Fitters reach the inside of a spraying robot through two openings side by side in each hood wall, and one cover closes both. Each opening is 129 wide and 222 high, with a 32 mm bar between them. Measured from the middle of the bar, M4 threads are ready at (±153, ±119), (±153, 0) and (±51, ±119). The wall is welded from two sheets, and the seam parts the three threads nearest the robot's front from the other seven. A foam gasket, 3 mm thick, lies on the wall and the bar and should be squeezed to 2 mm. Behind the bar a partition parts the wet bay from the electrics, so the foam has to seal there too. Disinfectant runs down the outside, and hands grip the edge whenever the cover comes off. The machine is short of weight to spare. With one on each side, 40 are needed a year.

The cover has to press foam evenly, keep spray out and weigh little. A flat plate of 1.5 mm 5052, anodised, weighs 0.33 kg; the same plate in stainless steel would weigh nearly three times as much.

The two openings and their bar span 290 × 222 mm. I add 16 mm all round, which gives 322 × 254 mm and puts the screws in the middle of that border, with foam on both sides of them.

Ten screws hold its edge, none more than 119 mm from the next, so the thin plate can't bow far between them there. Over the bar they alone would let it: it would span 238 mm from the top row to the bottom one, and the foam would push it out and lose more than half of its 1 mm squeeze. An eleventh screw, at (0, 0), brings that span down to 119 mm as well. The bar has no thread for it yet, so I ask the wall's designer for an M4 clinch nut there. That thread lies right over the partition's edge, where a foam strip fills the 5.5 mm up to the wall. The strip has to be laid over the nut, which is 2 mm high, and the screw there must be 6 mm long: it passes through 4.5 mm of plate, foam and wall, and ends inside the nut. An 8 mm screw, as in the other holes, would stand 1.5 mm out of the nut and cut the strip.

The usual 4.5 mm holes would be too tight across the seam: they allow 0.5 mm between the two groups of threads, and a weld can be 1 mm out. All eleven are 5.5 mm, which allows 1.5 mm; the screws' 7.6 mm heads still cover them.

Corners have a 6 mm radius, and the edges are broken by 0.3 mm on the router, because they are gripped with bare or gloved fingers.

The part in build123d (millimetres):

```python
"""Hatch."""

from build123d import *

CLEAR = {3: 3.4, 4: 4.5, 5: 5.5, 6: 6.6}  # clearance holes
HATCH = (322, 254)
HATCH_LAP = 16
HATCH_T = 1.5
CUT = Mode.SUBTRACT


def holes(points, d):
    """Round holes in the sketch that is being drawn."""
    with Locations(*points):
        Circle(d / 2, mode=CUT)


HATCH_HOLES = [(i * (HATCH[0] - HATCH_LAP) / 6, j * (HATCH[1] - HATCH_LAP) / 2) for i in (-3, -1, 1, 3) for j in (-1, 0, 1) if j or abs(i) == 3] + [(0, 0)]  # the last holds the plate to the bar

with BuildPart() as hatch:
    with BuildSketch():
        RectangleRounded(*HATCH, 6)
        holes(HATCH_HOLES, CLEAR[5])  # for M4 screws: the wide holes take up the weld's error
    extrude(amount=HATCH_T)

result = hatch.part
```
